This arm turns the shaft of a robot's cargo door. Datum: the shaft's axis, and the top of the bush flange under the arm.

The shaft's 10 mm end rises 11.5 mm and has a 4 mm cross hole at 4.5 mm. With the door shut, the arm points 70 degrees anticlockwise from that hole. A link pulls at 30 mm radius, on an eccentric sleeve round an M5 screw. The screw lies 0.7 mm from that point, 34 degrees clockwise from the arm's line. A cover leaves 40 mm from the axis.

The door opens 95 degrees clockwise. There the arm's flank must meet a 10 mm stop, whose centre is 25 mm along the arm and 11.5 mm beside its centre line. A pull on the door loads the link with 1.3 kN and the shaft with 33 N m. 1,000 a year.

The stop sets the width: its centre is 11.5 mm from the arm's line and its radius is 5, so the arm is 13 mm wide. I cut it from 8 mm steel plate, which also gives the M5 screw enough thread. It starts 0.5 mm above the bush.

A spring pin through the hub carries the torque. The hub is 18 mm across, with 4 mm of wall on each side of the shaft. There the pin presses with 33 N m / 14 mm = 2.4 kN on 4 x 4 mm, or about 147 MPa. Next to the hub the arm bends with 1.09 kN × 21 mm = 23 N m, about 101 MPa. S235 yields at 235.

The bore is reamed, and the pin's hole is drilled at 70 degrees to the arm. The tip ends at 36.5 mm, inside the cover. Zinc plating leaves bore and thread free.

The part in build123d (millimetres):

```python
"""Lever. z = 0 is its underside, 0.5 above the bush flange; the shaft's axis is x = y = 0, and the arm points to +x."""

from build123d import *

JOURNAL_D = 10
CROSS_PIN = (4, 18)
ARM_T = 8
ARM_W = 13
LEVER_R = 30
LEVER_SHUT = 70
LINK_WAY = -54
PIN_THROW = 0.7


def polar(r, angle):
    return Vector(r, 0).rotate(Axis.Z, angle)


def circles(d, points):
    """Holes for a sketch."""
    return [Face(Wire.make_circle(d / 2, Plane(Vector(p)))) for p in points]


def pin(start, way, length, d):
    return Solid.make_cylinder(d / 2, length, Plane(start, z_dir=way))


CROSS_HOLE = CROSS_PIN[0]  # H12 for spring pins ISO 8752


def arm(length, hub_r, bore, shut):
    """The link pin's screw lies beside the pin's axis, by its throw."""
    with BuildPart() as part:
        with BuildSketch():
            Circle(hub_r)
            with Locations((length / 2, 0)):
                SlotCenterToCenter(length, ARM_W)
            add(circles(bore, [(0, 0)]) + circles(5, [Vector(length, 0) + polar(PIN_THROW, LINK_WAY + 90 - shut)]), mode=Mode.SUBTRACT)
        extrude(amount=ARM_T)
    return part.part


LEVER_HUB = 9


def plain_lever():
    return arm(LEVER_R, LEVER_HUB, JOURNAL_D, LEVER_SHUT)


with BuildPart() as lever:
    add(plain_lever())
    add(pin(polar(-LEVER_HUB, -LEVER_SHUT) + Vector(0, 0, ARM_T / 2), polar(1, -LEVER_SHUT), 2 * LEVER_HUB + 1, CROSS_HOLE), mode=Mode.SUBTRACT)

result = lever.part
```
